Inside a sealed car charger, one conductor must join three protective-earth wires without relying on the copper of the circuit board that it stands on. Three ring lugs for M5, two on 10 mm² cores and one on a 6 mm² bond wire, sit in a row under 11 mm spring washers and nuts; the board is 1.6 mm thick, and the nuts' tightening torque must not turn the part. Measured from its centre along the row, the nearest faces of live terminals lie 24.5 mm to either side and need at least 3 mm of clearance; 20,000 are wanted a year.

A bridge stamped from 1.5 mm C260 brass does the whole job: the sheet bends easily, conducts well and takes tin for soldering. The three 5 mm holes for self-clinching M5 studs are 12.5 mm apart, so the 11 mm washers clear each other by 1.5 mm. The bridge is 37 mm long, which leaves 6 mm to the live terminals on each side.

Unfolded, the section is about 32 mm wide. Beside a stud hole 27 x 1.5 = 41 mm² remains. C260 has about 28% of copper's conductivity, so this equals some 11 mm² of copper, just over the largest core, and earth current never needs the board.

Both long edges fold down to legs, and the top stands 10 mm above the board. Four pins, 3 mm wide, sit at the corners of a 31 x 15.5 mm rectangle. That spread resists the nuts' torque. They reach 1.9 mm through the board for soldering.

The part in FreeCAD (millimetres):

```python
"""Earth terminal."""

import math

import FreeCAD as App
import Part
from FreeCAD import Vector

SHEET, BEND_R = 1.5, 1.5  # thickness and inside bend radius
CORNERS = [(-1, 1), (1, 1), (-1, -1), (1, -1)]
EARTH_PITCH = 12.5
EARTH_STUDS = (EARTH_PITCH, 0, -EARTH_PITCH)  # supply, heat sink and car, on one piece of brass
EARTH_W = 37
TERMINAL_L = 17
TERMINAL_H = 10
PIN_W = 3
PIN_L = 3.5
PINS = [(i * (EARTH_W / 2 - PIN_W), j * (TERMINAL_L - SHEET) / 2) for i, j in CORNERS]
STUD_HOLE = 5  # for a self-clinching stud M5


def arch(y, top, radius, width):
    """A block from -y to y, standing on z = 0, with its two upper edges along x rounded."""
    x = -width / 2
    side, flat = top - radius, y - radius
    mid = radius * math.sqrt(0.5)
    edges = [
        Part.LineSegment(Vector(x, -y, 0), Vector(x, -y, side)),
        Part.Arc(Vector(x, -y, side), Vector(x, -flat - mid, side + mid), Vector(x, -flat, top)),
        Part.LineSegment(Vector(x, -flat, top), Vector(x, flat, top)),
        Part.Arc(Vector(x, flat, top), Vector(x, flat + mid, side + mid), Vector(x, y, side)),
        Part.LineSegment(Vector(x, y, side), Vector(x, y, 0)),
        Part.LineSegment(Vector(x, y, 0), Vector(x, -y, 0)),
    ]
    profile = Part.Face(Part.Wire([edge.toShape() for edge in edges]))
    return profile.extrude(Vector(width, 0, 0))


width = EARTH_W
studs = EARTH_STUDS

y, under = TERMINAL_L / 2 - SHEET, TERMINAL_H - SHEET
terminal = arch(y + SHEET, TERMINAL_H, BEND_R + SHEET, width).cut(arch(y, under, BEND_R, width))

pins = [
    Part.makeBox(PIN_W, SHEET, PIN_L, Vector(px - PIN_W / 2, py - SHEET / 2, -PIN_L))
    for px, py in PINS
]
terminal = terminal.multiFuse(pins).removeSplitter()

for x in studs:
    terminal = terminal.cut(Part.makeCylinder(STUD_HOLE / 2, TERMINAL_H + 1, Vector(x, 0, 0)))

result = terminal
Part.show(result)
```
